People carry a 7.7 kg robotic mower by a hold at its tail, which they reach from underneath. Design that hold.
- Datum: midway between its two screws, on the underside of the chassis flange; x aft, z up.
- Screws: 3.9 x 19 mm, at y ±58, from above through 7.5 mm of flange.
- The chassis wall stands 8.9 mm ahead of the screws at the flange and leans away by 6° further down.
- A tail panel behind has a rib 42 mm aft of the screws, on the centre line, and one 38.5 mm aft at each of y ±70; it can move 10 mm forward and 6 mm sideways.
- Fingers need at least 25 mm between wall and hold.
- Load: 80 N upward, anywhere along the hold.
- Wet, muddy, outdoors; water mustn't stand in it.
- 30,000 a year.

The hold is a trough 128 mm long and 15 x 15 mm in section, open at the top, moulded in PP with 30% glass. A solid bar of that size would sink and cool slowly; the trough has walls under 3 mm and still bends little. With 80 N in the middle of a 123 mm span it sees about 11 MPa. Eight holes drain its floor, and four webs stiffen it between them. The long edges of its underside press on the fingers; if they were square, with the mould parting there, they could cut into the hand. They are rounded to 2 mm, and the mould parts at the top of the rounding, on the hold's sides.

It lies 15.5 to 30.5 mm aft of the screws. That leaves 27 mm for fingers in front, and 1.5 mm to the panel's middle rib when the panel is pushed fully forward. If the panel is pushed fully sideways as well, an outer rib would run 0.2 mm into a rear corner of 4 mm radius. The corners have a radius of 5.5 mm, which clears the rib by 0.4 mm.

An arm at each end joins it to a boss 38 mm tall, which stands against the flange, so lifting presses it home. The overhang still tips the boss. With the load at one end, that puts up to 80 × 18.8 / 4.2 = 360 N on its screw. Each has 11.5 mm of plastic to hold it.

CAD program (build123d, mm):

```python
"""Rear bar. The origin lies 81.5 mm ahead of the brief's datum and 134 mm below it."""

import math
from build123d import *

DRAFT = 1
BIG = (3.9, 3.1, 4.4, 8)
RIM_Z = 138
BAR, BAR_Z, BAR_H, BAR_SCREW, BAR_HOLES = (97, 112, 64), 96, 15, (81.5, 58), (8, 15.6, 5.5)


def tan(degrees):
    return math.tan(math.radians(degrees))


def both(places):
    """Each place, and its twin on the other side of the mower."""
    return [(x, s * y, *rest) for x, y, *rest in places for s in ((-1, 1) if y else (1,))]


def outline(points, z, r=0.0, grow=0.0):
    """An anticlockwise polygon at height z with corners of radius r (or their own, as a third number), grown by an even margin."""
    corners, ends = [Vector(p[0], p[1], z) for p in points], []
    for k, p in enumerate(corners):
        a, b = (p - corners[k - 1]).normalized(), (corners[(k + 1) % len(corners)] - p).normalized()
        turn, radius = math.atan2(a.cross(b).Z, a.dot(b)), points[k][2] if len(points[k]) > 2 else r
        out = (a + b).normalized().cross(Vector(0, 0, 1))
        p += out * (grow / math.cos(turn / 2))
        radius = max(radius + math.copysign(1, turn) * grow, 0.3) if radius else 0
        leg, bulge = radius * math.tan(abs(turn) / 2), math.copysign(radius, turn) * (1 / math.cos(turn / 2) - 1)
        ends.append((p - a * leg, p - out * bulge, p + b * leg))
    edges = []
    for (start, middle, end), following in zip(ends, ends[1:] + ends[:1]):
        edges += [Edge.make_three_point_arc(start, middle, end)] if (start - end).length > 1e-6 else []
        edges.append(Edge.make_line(end, following[0]))
    return Wire(edges)


def rect(x0, x1, y0, y1):
    (x0, x1), (y0, y1) = sorted((x0, x1)), sorted((y0, y1))
    return [(x0, y0), (x1, y0), (x1, y1), (x0, y1)]


def pad(points, z0, z1, r=0.0, grow=0.0, draft=DRAFT):
    """That polygon at z0, drawn to z1; it narrows on the way by the draft."""
    if not draft:
        return Solid.extrude(Face(outline(points, z0, r, grow)), (0, 0, z1 - z0))
    return Solid.make_loft([outline(points, z0, r, grow), outline(points, z1, r, grow - abs(z1 - z0) * tan(draft))], ruled=True)


def block(x0, x1, y0, y1, z0, z1, r=0.0, draft=0.0):
    return pad(rect(x0, x1, y0, y1), z0, z1, r, draft=draft)


def pin(start, end, d, draft=0.0):
    """A round pin of diameter d at its start."""
    way = Vector(end) - Vector(start)
    plane = Plane(start, z_dir=way)
    return Solid.make_cone(d / 2, d / 2 - way.length * tan(draft), way.length, plane) if draft else Solid.make_cylinder(d / 2, way.length, plane)


def boss(x, y, z0, z1, d, draft=0.7):
    return pin((x, y, z0), (x, y, z1), d, draft)


def pilot(x, y, z0, z1, screw):
    """A cored hole for a thread-forming screw, which enters at z0."""
    return boss(x, y, z0, z1, screw[1], 0.52)


def rib(a, b, z0, z1, t=1.6, short=0.0):
    """A drafted rib from a to b, rooted at z0 and t thick there; at z1 it is shorter by so much at b."""
    length, thin = math.dist(a, b), abs(z1 - z0) * tan(0.6)
    plane = Plane((*a, 0), x_dir=(b[0] - a[0], b[1] - a[1], 0), z_dir=(0, 0, 1))
    ends = outline(rect(0, length, -t / 2, t / 2), z0), outline(rect(thin, length - thin - short, thin - t / 2, t / 2 - thin), z1)
    return plane * Solid.make_loft(ends, ruled=True)


x0, x1, half = BAR
count, pitch, hole = BAR_HOLES
posts = both([BAR_SCREW])
with BuildPart() as bar:
    # its corners clear the tail panel's outer ribs; its long lower edges are rounded for the fingers
    add(block(x0, x1, -half, half, BAR_Z, BAR_Z + BAR_H, 5.5, DRAFT))
    add(Plane.XZ * pad([(x0, BAR_Z, 2), (x1, BAR_Z, 2), (x1, BAR_Z + BAR_H + 1), (x0, BAR_Z + BAR_H + 1)], -half - 1, half + 1, draft=0), mode=Mode.INTERSECT)
    add(block(x0 + 2.8, x1 - 2.8, 2.8 - half, half - 2.8, BAR_Z + 2.5, BAR_Z + BAR_H + 1, 2, -DRAFT), mode=Mode.SUBTRACT)
    # webs between the holes
    add([rib((x0 + 1.5, y), (x1 - 1.5, y), BAR_Z + 1, BAR_Z + BAR_H - 1, 2) for y in (-3 * pitch, -pitch, pitch, 3 * pitch)])
    add([rib((72, math.copysign(half - 2.4, y)), (x1 - 3, math.copysign(half - 2.4, y)), BAR_Z, RIM_Z - 6, 3.4, 22) for _, y in posts])
    add([boss(x, y, BAR_Z, RIM_Z - 4, BIG[3] + 1.4) for x, y in posts])
    add([pilot(x, y, RIM_Z - 4, RIM_Z - 17, BIG) for x, y in posts] + [boss(x, y, BAR_Z, RIM_Z - 19, 5) for x, y in posts], mode=Mode.SUBTRACT)
    with BuildSketch(Plane.XY.offset(BAR_Z)):
        with Locations(((x0 + x1) / 2, 0)), GridLocations(1, pitch, 1, count):
            Circle(hole / 2)
    extrude(amount=3, mode=Mode.SUBTRACT)

result = bar.part
```
